Needed: 200 a year of the upper half of a drone's forked arm, the version that carries a satellite antenna.

Distances are out from the drone's middle along the arm, heights from the ground.

- It closes on a lower half. The joint is level at 485.5 high, rises at 29° from 356 out to the fork at 528 out and 581 high, then runs on along the booms.
- Inside, a carbon tube 35 mm across lies on the arm's axis, from 37 to 147 mm short of the fork.
- Two hinge spigots, 31.8 across and 22 long, point 43° to either side and rise 6.5°. They start 26 from the fork and have a 4 mm cross hole at mid-length.
- Two M4 cap screws in sleeves, 6 mm across with an 8 mm flange, hold the toe, at 339 out and ±11 across, driven from above.
- Antenna: 38 across, level, at 496 out and 600 high, with a 9.8 mm stem.
- Each boom lifts up to 79 N, 488 mm beyond its hinge.
- Outdoor use.

Along its 110 mm the carbon tube takes most of the bending; the shell has to hold the tube, clock the hinges and carry the load past the tube's ends. A 2.5 mm wall in moulded glass-filled nylon does that, and all the inner features come out of the same mould.

- **Tube:** it is bonded along a moulded land about 95 x 20 mm, so the glue has a fitted surface instead of a gap.
- **Hinges:** a tapered 4 mm peg enters each spigot's cross hole by 2.2 mm. It sets the hinge's angle while the glue cures, and holds it afterwards.
- **Toe screws:** two wells, 8.6 mm wide at the bottom, open through the skin. They pass the 8 mm flanges and the driver, and a 6.2 mm hole takes each sleeve.
- **Toe's end:** the shell is cut off at 315 out. Its hollow closes at 316.6, so 1.6 mm of solid wall shuts the end and is glued down on the lower half. Cut at 318, the hollow would still stand 0.8 mm above the joint, and a slit about 11 mm wide would let rain in. The end is about 2 mm high, so it has no feather edge.
- **Antenna:** the arm slopes at 29°, so a tapered boss about 40 mm across grows out of it to a level top, with a 10 mm hole for the stem.

CAD program (CadQuery, mm):

```python
"""Antenna arm shell."""

import math
import cadquery as cq

BOND = 0.1  # glue line
LIMITER = {4: (6, 4.3), 5: (7, 5.3)}
SLEEVED_HOLE = {d: outside + 0.2 for d, (outside, _) in LIMITER.items()}
SEAM_Z = 483
ARM_WALL, ARM_RISE = 2.5, 29
FORK_R, FORK_Z, FORK_BALL = 528, 581, 20.6
ARM_ROWS = [(-260, 24, 21.5), (-170, 23.8, 21.3), (-80, 23, 20.8), (0, 20, 20)]  # from the fork along the arm, half width, half height
TOE_SCREW = (339, 11)
TOE_WELL, TOE_TIP = 8.6, 315  # the tip is cut in solid wall: the hollow closes at 316.6
ARM_TUBE, ARM_TUBE_END = (35, 33, 110), -37  # outside, bore, long; from the fork
ARM_LAND, ARM_LAND_AT = (88, 18), (14, 7)  # the tube is bonded along a land in each shell: long, wide; off the axis, staggered to clear root and antenna seat
SPLAY, DIHEDRAL, STUB = 43, 6.5, 68  # booms: angle from the diagonal, rise, and fork to hinge. Splay and rise tilt each rotor so that its thrust helps its torque to yaw
PUCK_R, PUCK_Z, PUCK_D = 496, 600, 38
HINGE_D = 38
SPIGOT_D = 31.8
SPIGOT = 22
FORK_HALF = 20
PEG = (4, 2.2, 12)
REACH = 700


def sin(a):
    return math.sin(math.radians(a))


def cos(a):
    return math.cos(math.radians(a))


def tan(a):
    return math.tan(math.radians(a))


def both(x, y):
    return [(x, y), (x, -y)]


def turn_y(a):
    return cq.Location((0, 0, 0), (0, 1, 0), a)


def loop(points):
    """A smooth closed curve through points."""
    edge = cq.Edge.makeSpline([cq.Vector(x, y, 0) for x, y in points], periodic=True, parameters=list(range(len(points) + 1)))
    return cq.Wire.assembleEdges([edge])


def oval(a, b, count=16, start=0.5):
    """Points round a full ellipse."""
    turns = [360 * (k + start) / count for k in range(count)]
    return [(a * cos(t), b * sin(t)) for t in turns]


def beyond(parting):
    """All that lies above a parting line of (x, z) points, from the tip of the toe on. The line runs on level at both ends."""
    line = [(TOE_TIP, parting[0][1]), *parting, (REACH, parting[-1][1])]
    line += [(REACH, line[0][1] + REACH), (TOE_TIP, line[0][1] + REACH)]
    return cq.Workplane("XZ", origin=(0, REACH, 0)).polyline(line).close().extrude(2 * REACH)


def pin(place, d, start, end):
    """A round along the z of a place."""
    return cq.Solid.makeCylinder(d / 2, end - start, cq.Vector(0, 0, start)).moved(place)


def peg(x, d=SPIGOT_D):
    """Stands inside the upper shell of a tube along x, and enters the spigot there."""
    hole, high, taper = PEG
    return cq.Solid.makeCone(
        hole / 2 - 0.05 + tan(taper),
        hole / 2 - 0.05 - high * tan(taper),
        high + 1,
        cq.Vector(x, 0, d / 2 + 1),
        cq.Vector(0, 0, -1),
    )


STUBS = [cq.Location((FORK_R, 0, FORK_Z), (0, 0, 1), s * SPLAY) * turn_y(-DIHEDRAL) for s in (-1, 1)]
ARM_AXIS = cq.Location((FORK_R, 0, FORK_Z), (0, 1, 0), 90 - ARM_RISE)
ALONG_X = turn_y(90)
ARM_FLOOR = SEAM_Z + ARM_WALL
ARM_PARTING = [(FORK_R - (FORK_Z - ARM_FLOOR) / tan(ARM_RISE), ARM_FLOOR), (FORK_R, FORK_Z), (FORK_R + 80, FORK_Z + 80 * tan(DIHEDRAL) / cos(SPLAY))]


def arm_form(inset=0.0, kind="plain"):
    """The arm as a solid; with an inset, its inside. kind: "plain", or with the antenna's "seat"."""
    end, root = STUB - FORK_HALF, HINGE_D / 2 + 0.6
    tip = SPIGOT_D / 2 + BOND + ARM_WALL
    rows = [
        loop(oval(high - inset, wide - inset)).moved(ARM_AXIS * cq.Location((0, 0, s)))
        for s, wide, high in ARM_ROWS
    ]
    form = cq.Workplane(obj=cq.Solid.makeLoft(rows))
    ball = cq.Solid.makeSphere(FORK_BALL - inset, angleDegrees1=-90, angleDegrees2=90)
    form = form.union(cq.Workplane(obj=ball.moved(cq.Location((FORK_R, 0, FORK_Z), (0, 1, 0), 60))))
    for stub in STUBS:
        if inset:
            boom = cq.Solid.makeCylinder(tip - inset, end + 12)
        else:
            boom = cq.Solid.makeCone(root, tip, end)
        place = stub * ALONG_X * cq.Location((0, 0, 0), (0, 0, 1), 40)
        form = form.union(cq.Workplane(obj=boom.moved(place)))
    if kind == "seat":
        cone = cq.Solid.makeCone(
            PUCK_D / 2 + 2.4 - inset,
            PUCK_D / 2 + 1.2 - inset,
            48,
            cq.Vector(PUCK_R, 0, PUCK_Z - inset - 48),
        )
        form = form.union(cq.Workplane(obj=cone).edges(">Z").fillet(3 - inset))
    return form


def arm_fittings(core):
    """The land that the carbon tube is bonded on, and the pegs for the hinges, in the upper shell."""
    foot = ARM_AXIS * cq.Location((-ARM_LAND_AT[0], 0, ARM_TUBE_END - ARM_TUBE[2] / 2 - ARM_LAND_AT[1])) * turn_y(-90)
    long, wide = ARM_LAND
    high = 3 * ARM_WALL
    land = (
        cq.Workplane(cq.Plane(foot))
        .rect(long, wide)
        .workplane(offset=high)
        .rect(long + 2 * high, wide + 2 * high)  # flares at 45 degrees
        .loft()
        .intersect(core)
        .cut(cq.Workplane(obj=pin(ARM_AXIS, ARM_TUBE[0] + 2 * BOND, ARM_TUBE_END - ARM_TUBE[2], ARM_TUBE_END)))
    )
    pegs = [cq.Workplane(obj=peg(STUB - FORK_HALF - SPIGOT / 2).moved(stub)) for stub in STUBS]
    return [land, *pegs]


def arm_upper():
    core = arm_form(ARM_WALL / 3)
    shell = arm_form(0, "seat").cut(arm_form(ARM_WALL, "seat")).intersect(beyond(ARM_PARTING))
    for x, y in both(*TOE_SCREW):  # wells round the two screws at the toe
        well = cq.Solid.makeCone(TOE_WELL / 2 + 1.8, TOE_WELL / 2 + 2.4, 22, cq.Vector(x, y, ARM_FLOOR))
        shell = shell.union(cq.Workplane(obj=well).intersect(core))
    for fitting in arm_fittings(core):
        shell = shell.union(fitting)
    for x, y in both(*TOE_SCREW):
        z = ARM_FLOOR + ARM_WALL
        well = cq.Solid.makeCone(TOE_WELL / 2, TOE_WELL / 2 + 0.6, 22, cq.Vector(x, y, z))
        shell = shell.cut(cq.Workplane(obj=well))
        shell = shell.cut(cq.Workplane("XY", origin=(x, y, z)).circle(SLEEVED_HOLE[4] / 2).extrude(5, both=True))
    return shell.cut(cq.Workplane("XY", origin=(PUCK_R, 0, PUCK_Z)).circle(5).extrude(4, both=True))


result = arm_upper()
```
